- One leg of a scissor that keeps a lifting deck level. Two such legs are tied into a frame by two box tubes, 160 x 80 mm, welded between them 140 mm either side of the middle.
- Datum: the middle pin. The end pins are 600 mm either way on the same line. All are 30 mm and must not turn in the leg.
- Each pin is held by a head or cap with two M8 screws, 24 mm either side of its axis along the leg.
- Room with the deck down: 95 mm above and below the middle pin, and 40 mm above the upper one. The next leg is 6 mm away.
- Load: up to 17.5 kN across the leg at an end pin.
- The pins of both legs must line up after welding.
- 80 a year.

If the ties took none of it, the bending at the middle pin would be 17.5 kN × 0.6 m = 10.5 kN m. I make the leg 110 mm deep there and 30 mm thick. With the 30 mm bore taken out, the section modulus is 59,300 mm³ and the stress 177 MPa. S355 leaves a factor of nearly two.

The depth holds for 110 mm either side of the middle, then tapers to 70 mm at the ends. The 35 mm end radius clears the deck by 5 mm.

At this thickness the outline is flame-cut. The three 30 mm seats are drilled and reamed in line after the ties are welded, since welding would pull finished bores apart. The M8 holes are tapped then too. Each seat has a 1 mm lead-in on one side.

The model, in build123d:

```python
"""Inner leg."""

from build123d import *

LEAD_IN = 1
LEG_L = 1200
LEG_T = 30
LEG_MID = 110
LEG_END_R = 35
PIN_D = 30
PIN_SCREW = 24
BUSH_D = 34
SIDES = (1, -1)


def pierce(holes):
    """Takes holes (x, y, diameter) out of the sketch in hand."""
    for x, y, d in holes:
        with Locations((x, y)):
            Circle(d / 2, mode=Mode.SUBTRACT)


def rims(part, d, z):
    """The round edges of that diameter at that height."""
    return [e for e in part.edges().filter_by(GeomType.CIRCLE) if abs(2 * e.radius - d) < 0.01 and abs(e.arc_center.Z - z) < 0.01]


def pin_seat(x, bore=PIN_D):
    """The bore of a pin, and the two M8 for its head or cap."""
    return [(x, 0, bore), (x - PIN_SCREW, 0, 8), (x + PIN_SCREW, 0, 8)]


holes = pin_seat(0)

half = LEG_L / 2
with BuildPart() as p:
    with BuildSketch():
        with BuildLine():
            for s in SIDES:
                Polyline((-half, s * LEG_END_R), (-LEG_MID, s * LEG_MID / 2), (LEG_MID, s * LEG_MID / 2), (half, s * LEG_END_R))
                ThreePointArc((s * half, -LEG_END_R), (s * (half + LEG_END_R), 0), (s * half, LEG_END_R))
        make_face()
        pierce(pin_seat(-half) + pin_seat(half) + holes)
    extrude(amount=LEG_T / 2, both=True)
    chamfer(rims(p.part, PIN_D, LEG_T / 2) + rims(p.part, BUSH_D, LEG_T / 2), LEAD_IN)

result = p.part
```
